Close the top of the robot vacuum's dust bin, for good and airtight. Owners should see how full it is and lift the bin out by this part; it lets go at about 20 N.

The bin is clear PC with 2 mm walls. Datum: its rim, and the robot's centre line. The rim runs from x −70 to 94 and y 15 to 74, with a nose from x −45 to 45 out to y −7. The robot's flap is 5.5 mm above the rim.

An air door hangs in the bin at x 88.5, on 3 mm pivots 14.5 mm below the rim. They lie in open-topped slots near y 34 and y 63, and nothing yet keeps them down. The door's spring, 4 mm inside, stands at x 79.5, y 48.25 and pushes up with 4.9 N; the door should open about 20°.

The suction is 6 kPa. We make 200,000 a year.

A permanent, airtight, transparent joint to a PC bin means welding PC to PC. I mould the lid flat, 1.8 mm thick. Across its widest span, 77 mm at the nose, 6 kPa bends it to about 8 MPa, which PC carries easily.

A ridge 1.8 mm deep fits inside the bin's wall with 0.05 mm of play and locates the lid for the weld. Flat on flat, ultrasonic welding wouldn't seal lid and rim reliably, so an energy director, a 60° bead 0.5 mm high, runs all round the lid's underside over the middle of the bin's 2 mm wall. It melts in the weld, and the lid sinks onto the rim. Below the rim at y 74 the filter's window leaves only 2 mm of wall, so the welding nest must reach into the window and bear the rim there.

There are only 5.5 mm above the rim, so the grip goes downward. Two pockets, 40 × 16 mm and 8 mm deep, leave a bar of about 2 mm between them to pinch. Their width is set by the fingertip, which is about 12 mm thick: it would hardly enter 7 mm, and owners couldn't grip the bar for a pull of 20 N. In 16 mm it has 4 mm to spare.

Two jobs for the door are moulded on, which saves separate clips. Posts reach down to 0.1 mm above the pivots and shut them into their slots. A 3.4 mm pin, 9 mm long, stands inside the spring to guide it, and its end stops the door.

The part in CadQuery (millimetres):

```python
"""Bin lid, as it lies in the robot: z = 0 is the floor under the robot, and the bin's rim is at z = 72.5."""

from math import radians, tan
import cadquery as cq

DRAFT, DEEP_DRAFT = 1, 0.6
SIDES = (-1, 1)
SKIN = 2
BIN = (-70, 94, 15, 74)
BIN_NOSE = (-45, 45, -7)
BIN_RIM = 72.5
DOOR, DOOR_HINGE, DOOR_ARM = (35, 61.5), (88.5, 58), 9  # air door in the bin's end, for emptying


def rounded(width, height, r):
    return cq.Sketch().rect(width, height).vertices().fillet(r)


def bin_plan(grow=0, level=BIN_RIM):
    (x0, x1, y0, y1), (n0, n1, nose), g = BIN, BIN_NOSE, grow
    return (
        cq.Workplane("XY", origin=(0, 0, level))
        .moveTo(x0 + 4, y0 - g)
        .lineTo(n0 - g, y0 - g)
        .lineTo(n0 - g, nose + 5)
        .tangentArcPoint((n0 + 5, nose - g), relative=False)
        .lineTo(n1 - 5, nose - g)
        .tangentArcPoint((n1 + g, nose + 5), relative=False)
        .lineTo(n1 + g, y0 - g)
        .lineTo(x1 - 4, y0 - g)
        .tangentArcPoint((x1 + g, y0 + 4), relative=False)
        .lineTo(x1 + g, y1 - 4)
        .tangentArcPoint((x1 - 4, y1 + g), relative=False)
        .lineTo(x0 + 4, y1 + g)
        .tangentArcPoint((x0 - g, y1 - 4), relative=False)
        .lineTo(x0 - g, y0 + 4)
        .tangentArcPoint((x0 + 4, y0 - g), relative=False)
        .close()
    )


def bevelled(grow, end_grow, height):
    """The bin's plan, lofted down from the rim to a smaller or larger one."""
    wires = [bin_plan(grow).val(), bin_plan(end_grow, BIN_RIM - height).val()]
    return cq.Workplane(obj=cq.Solid.makeLoft(wires, True))


x, z = DOOR_HINGE
lid = bin_plan().extrude(1.8)
lid = lid.union(bin_plan(-SKIN - 0.05).extrude(-1.8).cut(bin_plan(-3.6).extrude(-1.8)))

# finger grip
grip = cq.Workplane("XY", origin=(12, 40, BIN_RIM + 1)).placeSketch(rounded(44, 38, 5)).extrude(-9, taper=2)
lid = (
    lid.union(grip)
    .edges(cq.selectors.BoxSelector((-11, 20, BIN_RIM - 0.1), (35, 60, BIN_RIM + 0.1), boundingbox=True))
    .fillet(SKIN / 2)
)

# each takes a fingertip
for s in SIDES:
    pocket = (
        cq.Workplane("XY", origin=(12, 40 + s * 9.1, BIN_RIM + 1.8))
        .placeSketch(rounded(40, 16, 3))
        .extrude(-8, taper=2)
        .faces("<Z")
        .edges()
        .fillet(SKIN / 2)
    )
    lid = lid.cut(pocket)

# they shut in the door's pivots
cheeks = (
    cq.Workplane("XY", origin=(0, 0, BIN_RIM))
    .pushPoints([(x, DOOR[0] - 1.3), (x, DOOR[1] + 1.3)])
    .rect(3, 2)
    .extrude(z + 1.6 - BIN_RIM, taper=DEEP_DRAFT)
)
lid = lid.union(cheeks)

# it guides the spring, and stops the door
post = (
    cq.Workplane("XY", origin=(x - DOOR_ARM, sum(DOOR) / 2, BIN_RIM))
    .circle(3.4 / 2)
    .extrude(z + 5.5 - BIN_RIM, taper=DRAFT)
)
lid = lid.union(post)

# energy director, which melts into the bin's rim
slope = 0.5 * tan(radians(30))
director = bevelled(-0.7, -0.7 - slope, 0.5).cut(bevelled(-1.3, -1.3 + slope, 0.5))
lid = lid.union(director)

result = lid
```
